Inside a 14 N m servo motor this shaft carries the rotor, brake disc and encoder, and drives a pinion or a reducer's input. From the mounting flange's face, positive toward the output, it runs in two 25 x 52 x 15 mm ball bearings at -22 to -7 and -196 to -181 mm, and in a 25 mm lip seal at -4 to 3; it carries a bonded rotor of 29 mm bore at -125 to -25, a brake hub of 26 mm bore that must be located between the rear bearing's inner ring and z = -138, and an encoder disc of 8 mm bore at -211 to -203. The driven hub has a 19 mm bore, is 40.5 mm long from z = 5, takes a 6 x 6 x 28 mm key, and must go on and off without blows; top speed is 4800 rpm, peak torque is 26 N m, a pinion pushes sideways with 990 N at z = 45.5, and 160 shafts are needed a year.

Everything here runs on one axis, so the shaft is turned from C45 bar and its seats are ground. It is 256 mm long and thickest in the middle, at 29 mm under the rotor. From there it steps down both ways, so each piece slides over smaller diameters to its place.

The step from 29 to 26 mm at z = -138 is the brake hub's stop. At the front, the 25 mm seat runs on under the seal to z = 3. The output is 19 mm in diameter, from a shoulder at z = 5 to z = 45.

The keyway is 3.5 mm deep and stops 2 mm short of the end. An M6 thread in the end face lets a screw draw the hub against the shoulder, so no blow reaches the bearings.

The pinion's push is worst at the keyway's inner end, 30.5 mm from the teeth's middle. Counting only a 15.5 mm core, the bending stress is 990 x 30.5 / 366 = 83 MPa, which C45 bears without hardening.

The seal's track does need hardening. At 4800 rpm the lip rubs on the 25 mm diameter at 6.3 m/s, which calls for 55 HRC, and untreated C45 has less than 20. On a soft track the lip would wear a groove and let grease into the motor, toward the brake. So the shaft is induction-hardened to at least 55 HRC from z = -4 to 3, and that track is plunge-ground afterwards, which leaves no spiral marks to carry grease past the lip. The heat can bend the shaft slightly, so the other seats are ground after it too.

The model, in build123d:

```python
"""Large motor shaft."""

import math
from collections import namedtuple
from build123d import *

PITCH = {3: 0.5, 4: 0.7, 5: 0.8, 6: 1, 8: 1.25, 10: 1.5, 12: 1.75, 14: 2, 16: 2}
TAP_DRILL = {3: 2.5, 4: 3.3, 5: 4.2, 6: 5, 8: 6.8, 10: 8.5, 12: 10.2, 14: 12, 16: 14}
COUNTERBORE = {3: 6.5, 4: 8, 5: 10, 6: 11, 8: 15, 10: 18, 12: 20, 14: 24}
DRILL_POINT = 140
LEAD_IN = 0.6
PRESS = 0.03
RING_PRESS = 0.01
BOND = 0.02
PUSH_FIT = 0.02  # a keyed hub goes on by hand
Holes = namedtuple("Holes", "plane points m d depth thread sink blind lead", defaults=[0])


def facing(way, at):
    """The plane through a point that looks along an axis. Its own x and y: Y, Z on an X face; X, Z on a Y face; X, Y on a Z face, the first reversed on -X and +Y, the second on -Z."""
    z_dir, x_dir = {"+X": ((1, 0, 0), (0, 1, 0)), "-X": ((-1, 0, 0), (0, -1, 0)), "+Y": ((0, 1, 0), (-1, 0, 0)),
                    "-Y": ((0, -1, 0), (1, 0, 0)), "+Z": ((0, 0, 1), (1, 0, 0)), "-Z": ((0, 0, -1), (1, 0, 0))}[way]
    return Plane(origin=at, x_dir=x_dir, z_dir=z_dir)


def tapped(plane, points, m, thread, sink=0, through=False):
    return Holes(plane, points, m, TAP_DRILL[m], sink + thread + (0 if through else 2 * PITCH[m]), sink + thread, sink, not through)


def outline(points):
    """A face through (x, y) or (x, y, corner radius) points."""
    spots, edges, ends = [Vector(p[0], p[1]) for p in points], [], []
    for k, p in enumerate(spots):
        radius = points[k][2] if len(points[k]) > 2 else 0
        a, b = (spots[k - 1] - p).normalized(), (spots[(k + 1) % len(spots)] - p).normalized()
        half = math.radians(a.get_angle(b)) / 2
        ends.append((p + a * (radius / math.tan(half)), p + (a + b).normalized() * (radius / math.sin(half) - radius), p + b * (radius / math.tan(half))) if radius else (p, None, p))
    for k, (start, middle, end) in enumerate(ends):
        if middle is not None:
            edges.append(Edge.make_three_point_arc(start, middle, end))
        if (ends[(k + 1) % len(ends)][0] - end).length > 1e-6:
            edges.append(Edge.make_line(end, ends[(k + 1) % len(ends)][0]))
    face = Face(Wire(edges))
    return face if face.normal_at().Z > 0 else -face


def wrapped(circles, inset=0.0):
    """A face wrapped counter-clockwise round (x, y, radius) circles; a negative radius is a hollow."""
    circles, touches, edges = [(Vector(x, y), r - inset) for x, y, r in circles], [], []
    for (a, ra), (b, rb) in zip(circles, circles[1:] + circles[:1]):
        touches.append(math.atan2(b.Y - a.Y, b.X - a.X) - math.acos((ra - rb) / (b - a).length))
    spot = lambda k, angle: circles[k][0] + Vector(math.cos(angle), math.sin(angle)) * circles[k][1]
    for k, (_, radius) in enumerate(circles):
        sweep = (touches[k] - touches[k - 1]) % math.tau - (math.tau if radius < 0 else 0)
        edges.append(Edge.make_three_point_arc(spot(k, touches[k - 1]), spot(k, touches[k] - sweep / 2), spot(k, touches[k])))
        edges.append(Edge.make_line(spot(k, touches[k]), spot((k + 1) % len(circles), touches[k])))
    return Face(Wire(edges))


def chamfered(profile, size=LEAD_IN):
    """A (diameter, z) profile with its square outer corners broken."""
    spots, out = [Vector(d / 2, z) for d, z in profile], []
    sense = sum(a.cross(b).Z for a, b in zip(spots, spots[1:] + spots[:1]))
    for k, p in enumerate(spots):
        a, b = spots[k - 1] - p, spots[(k + 1) % len(spots)] - p
        cut = min(size, 0.4 * a.length, 0.4 * b.length)
        square = p.X > 0 and b.cross(a).Z * sense > 0 and abs(a.dot(b)) < 1e-9 and cut > 0.15
        out += [p + a.normalized() * cut, p + b.normalized() * cut] if square else [p]
    return [(2 * p.X, p.Y) for p in out]


def revolved(profile, at=Plane.XY):
    """The solid of (diameter, z) or (diameter, z, corner radius) points about the plane's normal."""
    section = Plane(at.origin, at.x_dir, -at.y_dir) * outline([(p[0] / 2, *p[1:]) for p in profile])
    return Solid.revolve(section, 360, Axis(at.origin, at.z_dir))


def turn(profile, at=Plane.XY, mode=Mode.ADD):
    add(revolved(profile, at), mode=mode)


def prism(face, plane, z0, z1, mode=Mode.ADD):
    extrude(plane.offset(z0) * face, z1 - z0, dir=plane.z_dir, mode=mode)


def drill(*tables):
    """Cuts hole tables: lead-in or counterbore, thread at its major diameter, drilled depth, drill point."""
    for h in tables:
        profile, top = [(0, 0)] + [(h.d + 2 * h.lead, 0)] * (h.lead > 0), h.lead
        for d, depth in ((COUNTERBORE.get(h.m), h.sink), (h.m, h.thread), (h.d, h.depth)):
            if depth > top:
                profile, top = profile + [(d, -top), (d, -depth)], depth
        profile.append((0, -top - h.blind * h.d / 2 / math.tan(math.radians(DRILL_POINT / 2))))
        cutter = revolved(profile)
        add([cutter.moved(h.plane.location * Pos(x, y)) for x, y in h.points], mode=Mode.SUBTRACT)


def top(z):
    return facing("+Z", (0, 0, z))


CENTRE = [(0, 0)]
BEARINGS = {"6205": (25, 52, 15), "6003": (17, 35, 10), "6902": (15, 28, 7), "6900": (10, 22, 6), "6807": (35, 47, 7), "6808": (40, 52, 7), "6814": (70, 90, 10)}
BEARING = {number: (number, *sizes) for number, sizes in BEARINGS.items()}
Motor = namedtuple("Motor", "frame spigot pcd screw shaft reach front housing bearing seal stator stack turns overhang rotor tie tie_r brake brake_r brake_screw cap shim socket_z torque amps holding channel rib guard")
MOTORS = {
    "Large": Motor(130, 110, 145, 8, 19, 45, 12, 172, BEARING["6205"], (40, 7), 118, 116, 8, 7, 76, 6, 64, (103, 43), 42, 5, (100, 35), 42, -168, 14, 25, 22, (16, 5), 11, 1),
    "Medium": Motor(90, 80, 100, 6, 14, 35, 9, 169, BEARING["6003"], (30, 7), 76, 122, 8, 0, 48, 4, 42.8, (72, 32), 28, 4, (70, 28), 25, -101, 5.8, 12, 10, (10, 4), 5, 1),
    "Small": Motor(60, 50, 70, 5, 12, 24, 7, 94, BEARING["6902"], (24, 5), 50, 54, 6, 0, 30, 3, 28.3, (48, 22), 19.5, 3, (50, 20), 20, -68, 1.6, 3.5, 2, (6, 3), 0, 0.3),
}
SPIGOT_H, SHIELD_PILOT, SHIELD_WALL, SEAL_WEB = 3, 3, 3, 1.5
PRELOAD_GAP = 1.5
KEY = {12: (4, 4, 2.5, 14), 14: (5, 5, 3, 20), 19: (6, 6, 3.5, 28)}  # DIN 6885: width, height, depth in the shaft, length
KEY_BACK = 2
SHAFT_SHOULDER = SPIGOT_H + 2
END_SCREW = {12: 4, 14: 5, 19: 6}
ENCODER_STUB = 8


def front_bearing_z(m):
    """The face of the front bearing that looks at the flange."""
    return SPIGOT_H - m.seal[1] - SEAL_WEB - PRELOAD_GAP


def rear_z(m):
    return -m.front - m.housing


def back_z(m):
    return rear_z(m) + SHIELD_PILOT - m.bearing[3] - 2 * SHIELD_WALL


def brake_z(m):
    """The plane of the brake's back, the rear shield's pilot and the rear bearing's face."""
    return rear_z(m) + SHIELD_PILOT


def shaft_profile(m):
    seat, hub, middle = m.bearing[1] + RING_PRESS, m.bearing[1] + 1, m.bearing[1] + 4
    front, rear, end = front_bearing_z(m) - m.bearing[3], brake_z(m), back_z(m) - 9
    return chamfered([(0, end), (ENCODER_STUB - BOND, end), (ENCODER_STUB - BOND, rear - m.bearing[3] - 1), (seat, rear - m.bearing[3] - 1), (seat, rear + 0.5), (hub, rear + 1.5),
                      (hub, rear + m.brake[1]), (middle, rear + m.brake[1]), (middle, front), (seat, front), (seat, SPIGOT_H), (m.bearing[1] - 1, SHAFT_SHOULDER),
                      (m.shaft - PUSH_FIT, SHAFT_SHOULDER), (m.shaft - PUSH_FIT, m.reach), (0, m.reach)], 0.4)


def end_thread(d, plane):
    return tapped(plane, CENTRE, END_SCREW[d], 3 * END_SCREW[d] + 1)


def key_plane(d, end):
    """On the floor of the keyway near a shaft's end; x runs along the shaft."""
    return Plane((d / 2 - KEY[d][2], 0, end - KEY_BACK - KEY[d][3] / 2), (0, 0, 1), (1, 0, 0))


def key_outline(d, inset=0.0):
    width, _, _, length = KEY[d]
    return wrapped([(s * (length - width) / 2, 0, width / 2) for s in (-1, 1)], inset)


size = "Large"

m = MOTORS[size]
with BuildPart() as shaft:
    turn(shaft_profile(m))  # the seal's track, z = -4 to 3, is induction-hardened to at least 55 HRC, then plunge-ground
    prism(key_outline(m.shaft, PRESS / 2), key_plane(m.shaft, m.reach), 0, m.shaft, Mode.SUBTRACT)  # P9
    drill(end_thread(m.shaft, top(m.reach)))

result = shaft.part
```
